- Job: the moving half of a split current transformer's magnetic circuit, 50 Hz. It closes the path over a conductor.
- Datum: the joint plane, z=0, with y=0 midway between the legs.
- Mating half: two lapped faces, each 11 (x) by 4.7 (y), centred at y=±7.85. Its yoke has 48.4 mm² of section, and flux reaches 0.34 T at 60 A.
- Whole circuit: about 70 mm long; it may count as at most 20 µm of air, joints included.
- Conductor's window: 10.8 mm circle centred at z=2.8, to stay free.
- Hood: inside 12.4 by 21.2 at the top, roof at z=13.4 when pressed shut, its front and rear corners rounded to 3.7. A spring needs 0.7 of that height and presses down with 4.5 N.
- Four plastic lips carry the part when open: 1.5 wide at y=±7.5, tips at x=±5, up to 1.9 thick inside the part's sides, upper faces 4.4 above its ends. It must rise 0.9 off them.
- -25 to 60 °C; 200,000 a year.

Twenty micrometres of air over a 70 mm path rules out low-permeability grades: at 2300 the ferrite alone counts as 30 µm. At 5000 it counts as 14 µm and leaves 6 µm for the joints. I use that MnZn grade, pressed to a U, sintered, and ground and lapped on its ends. Permeability alone doesn't settle the order: common grades of 5000 saturate near 0.3 T at 70 °C, and the flux reaches 0.34 T. The grade must therefore be one that saturates at no less than 0.45 T at 70 °C.

The legs match the mating faces, 11 x 4.7 mm. The inside is 8.2 mm high, level with the top of the conductor's circle, and a 4.4 mm yoke matches the other half's section. That makes 12.6 mm and leaves 0.8 mm for the spring. The outer corners have a 3.5 mm radius, since square ones would strike the hood's rounding.

Each side has two pockets for the lips, 0.7 mm deep and 2.3 mm wide. They are 3.5 mm high, so the core can rise without its lower edge meeting the lips. They leave about 48.4 mm² of leg, no less than the yoke. Pressing along x forms the U and the pockets together, and the pockets' sides have 3° of draft to leave the punches.

The part in FreeCAD (millimetres):

```python
"""Upper core."""

import math

import FreeCAD as App
import Part
from FreeCAD import Vector

ROOT_R = 0.3
LIP_Y = 7.5
LIP_Z = 4.2
CORE_X, CORE_IN, CORE_OUT = 11, 11, 20.4
UPPER_H = 12.6
YOKE = 4.4
CORE_R_OUT = 3.5
CORE_R_IN, CORE_EDGE = 1.5, 0.2
POCKET_W, POCKET_H, POCKET_DEEP, POCKET_DRAFT = 2.3, 3.5, 0.7, 3  # in the upper core's sides, for the lips
PROUD = 0.7  # the mating half's ends over the deck, the face on which the hood's rim sits when pressed shut
LIFT = 0.9  # of the upper core off its lips, with the rim on the deck; 0.75 once the hood hangs on its latch
REST = PROUD - LIFT  # its ends over the rim while the hood is open


def arch(width, height, radius):
    """A block on z = 0 with its two upper edges along x rounded."""
    block = Part.makeBox(CORE_X, width, height, Vector(-CORE_X / 2, -width / 2, 0))
    top = [e for e in block.Edges if abs(e.CenterOfMass.x) < 1e-6 and e.CenterOfMass.z > height / 2]
    return block.makeFillet(radius, top)


def u_core(height):
    """Its ground ends lie at z = 0."""
    core = arch(CORE_OUT, height, CORE_R_OUT).cut(arch(CORE_IN, height - YOKE, CORE_R_IN))
    # all edges of the two sides and of the ground ends
    edges = [e for e in core.Edges if abs(e.CenterOfMass.x) > CORE_X / 4 or e.CenterOfMass.z < 1e-6]
    return core.makeChamfer(CORE_EDGE, edges)


def pocket_outline(x, grow):
    """The pocket's rounded rectangle at x, centred on the x axis and offset by grow."""
    y, z = POCKET_W / 2 - ROOT_R, POCKET_H / 2 - ROOT_R
    r = ROOT_R + grow
    corners = []
    for i, (cy, cz) in enumerate([(y, z), (-y, z), (-y, -z), (y, -z)]):
        angles = [math.radians(90 * i + a) for a in (0, 45, 90)]
        corners.append([Vector(x, cy + r * math.cos(a), cz + r * math.sin(a)) for a in angles])
    edges = []
    for i, corner in enumerate(corners):
        edges.append(Part.Arc(*corner).toShape())
        edges.append(Part.makeLine(corner[2], corners[(i + 1) % 4][0]))
    return Part.Wire(edges)


core = u_core(UPPER_H)

# pockets, in which the lips guide and keep it
floor_x = CORE_X / 2 - POCKET_DEEP
length = 2 * POCKET_DEEP
pocket = Part.makeLoft(
    [
        pocket_outline(floor_x, 0),
        pocket_outline(floor_x + length, length * math.tan(math.radians(POCKET_DRAFT))),
    ],
    True,
    True,
)
for y in (LIP_Y, -LIP_Y):
    placed = pocket.translated(Vector(0, y, LIP_Z - REST - POCKET_H / 2))
    core = core.cut(placed)
    core = core.cut(placed.rotated(Vector(0, 0, 0), Vector(0, 0, 1), 180))

result = core
Part.show(result)
```
